This piece turns with a camera head's pan servo and carries the tilt servo. The datum is the middle of the pan horn's top: x left, y to the rear, z up. The horn is 21 mm across, with four 2.2 mm screws on a 14 mm circle, at 45° to the axes, and a central screw head 5.6 mm across.

The tilt axis runs along x at y -19.5, z 21. The tilt servo's case is 40.4 mm long and 20 mm high, centred at y -9.4, z 21. It reaches 26.7 mm to the right of its ears. The ears seat at x 9 from the left, with M3 screws at y -34.15 and 15.35, z 16 and 26.

On the right, the camera's arm pivots on a 7 mm bush, which an M3 screw on the tilt axis clamps to this piece; the arm's inner face is at x -24. Ahead of the tilt axis, stay within 26 mm of it, because the camera sweeps past. Stall torque is 0.54 N m. One a year.

Servo and pivot must share one axis, so I put both seats in one piece: a channel folded from 1.5 mm 5052-H32 aluminium, laser cut and painted black. It is 32 mm wide and 31 mm high.

The left wall has two tabs for the ears, with 4.2 mm holes for clinch nuts and a 41 mm gap for the case. Part of that wall stays as a sill 11 mm high. The servo lies on it, which sets its height before the screws go in. The right wall carries the pivot's clinch nut and stops 1 mm short of the arm.

The gap's cut runs 4 mm into the base, to x 5, right through the left pair of horn screws at x 4.95. A flat tongue therefore continues the base to x 9 there.

The base ends 15 mm ahead of the tilt axis. Its lower corner is then 25.8 mm from the axis, just inside the camera's sweep.

CAD program (CadQuery, mm):

```python
"""Tilt bracket."""

from math import cos, radians, sin
import cadquery as cq

SIDES = (-1, 1)  # the two ways from a middle
SHEET = 1.5
BEND_R = 1.5
M2_HOLE = 2.4
CLINCH_HOLE = 4.2  # for M3 clinch nuts
SERVO_L, SERVO_W = 40.4, 20
SERVO_OFFSET = 10.1  # from the middle of the case to the output
EAR_PITCH = (49.5, 10)
HORN_CIRCLE = 14
HORN_SCREW_ROOM = 6.5
BRACKET_L = 59
BRACKET_GAP = SERVO_L + 0.6
BRACKET_RELIEF, BRACKET_CORNER_R = 4, 2
PAN_X = -7
TILT_RISE, TILT_AHEAD = 21, 19.5  # from the pan horn to the tilt axis: raised, so that the lowered head passes over the pan servo and its ears
TILT_X = 2
PIVOT_WALL_X = -30
PIVOT_WALL_Y = (-12, 27)
SILL_Y, SILL_CHIN = (-15, 7.5), 7  # the tilt servo lies on a sill, whose front is cut back for the camera to pass
TONGUE_REACH = 9  # under the tilt servo, round the pan horn
EAR_HOLES = [(-SERVO_OFFSET + a * EAR_PITCH[0] / 2, b * EAR_PITCH[1] / 2) for a in SIDES for b in SIDES]
HORN_HOLES = [(HORN_CIRCLE / 2 * cos(radians(a)), HORN_CIRCLE / 2 * sin(radians(a))) for a in (45, 135, 225, 315)]


def channel(a, b, up):
    """The section of a bent channel from x = a to b."""
    outer = BEND_R + SHEET
    return (
        cq.Workplane("XZ", origin=(0, TILT_MID_Y, 0))
        .moveTo(a, up)
        .lineTo(a, outer)
        .tangentArcPoint((outer, -outer))
        .lineTo(b - outer, 0)
        .tangentArcPoint((outer, outer))
        .lineTo(b, up)
        .lineTo(b - SHEET, up)
        .lineTo(b - SHEET, outer)
        .tangentArcPoint((-BEND_R, -BEND_R))
        .lineTo(a + outer, SHEET)
        .tangentArcPoint((-BEND_R, BEND_R))
        .lineTo(a + SHEET, up)
        .close()
    )


TILT_WALLS = (PIVOT_WALL_X - PAN_X, TILT_X - PAN_X)
TILT_MID_Y = SERVO_OFFSET - TILT_AHEAD
TILT_HEIGHT = TILT_RISE + SERVO_W / 2
TILT_TAB_HOLES = [(-TILT_AHEAD - x, TILT_RISE + y) for x, y in EAR_HOLES]
TAB_FRONT = TILT_MID_Y - BRACKET_L / 2
TAB_GAP = [TILT_MID_Y + s * BRACKET_GAP / 2 for s in SIDES]
SILL_FRONT, SILL_REAR = (y - TILT_AHEAD for y in SILL_Y)
SILL_Z = TILT_RISE - SERVO_W / 2
TONGUE_Y = (SILL_REAR + SHEET, TAB_GAP[1] - SHEET)

wall, tabs = TILT_WALLS
tab_plane = cq.Workplane("YZ", origin=(tabs, 0, 0))
wall_plane = cq.Workplane("YZ", origin=(wall, 0, 0))

servo_gap = (
    tab_plane.polyline([(SILL_REAR, 0), (TAB_GAP[1], 0), (TAB_GAP[1], TILT_HEIGHT), (TAB_GAP[0], TILT_HEIGHT), (TAB_GAP[0], SILL_Z), (SILL_REAR, SILL_Z)])
    .close()
    .extrude(-BRACKET_RELIEF)
)
chin = (
    tab_plane.polyline([(TAB_FRONT, 0), (SILL_FRONT, 0), (SILL_FRONT, SILL_CHIN), (TAB_FRONT, SILL_Z)])
    .close()
    .extrude(wall - tabs)
)
bracket = channel(wall, tabs, TILT_HEIGHT).extrude(BRACKET_L / 2, both=True).cut(servo_gap).cut(chin)
for y, side in zip(PIVOT_WALL_Y, SIDES):
    bracket = bracket.cut(
        cq.Workplane("XY", origin=(wall, y - TILT_AHEAD + side * BRACKET_L / 2, TILT_HEIGHT / 2))
        .box(2 * BRACKET_RELIEF, BRACKET_L, TILT_HEIGHT)
    )
bracket = bracket.edges("|X").edges(">Z").fillet(BRACKET_CORNER_R)

tongue = cq.Workplane("XY", origin=(0, TONGUE_Y[0], 0)).box(TONGUE_REACH, TONGUE_Y[1] - TONGUE_Y[0], SHEET, centered=False)
result = (
    bracket.union(tongue)
    .cut(cq.Workplane("XY").pushPoints(HORN_HOLES).circle(M2_HOLE / 2).extrude(SHEET))
    .cut(cq.Workplane("XY").circle(HORN_SCREW_ROOM / 2).extrude(SHEET))
    .cut(tab_plane.pushPoints(TILT_TAB_HOLES).circle(CLINCH_HOLE / 2).extrude(-SHEET))
    .cut(wall_plane.pushPoints([(-TILT_AHEAD, TILT_RISE)]).circle(CLINCH_HOLE / 2).extrude(SHEET))
)
```
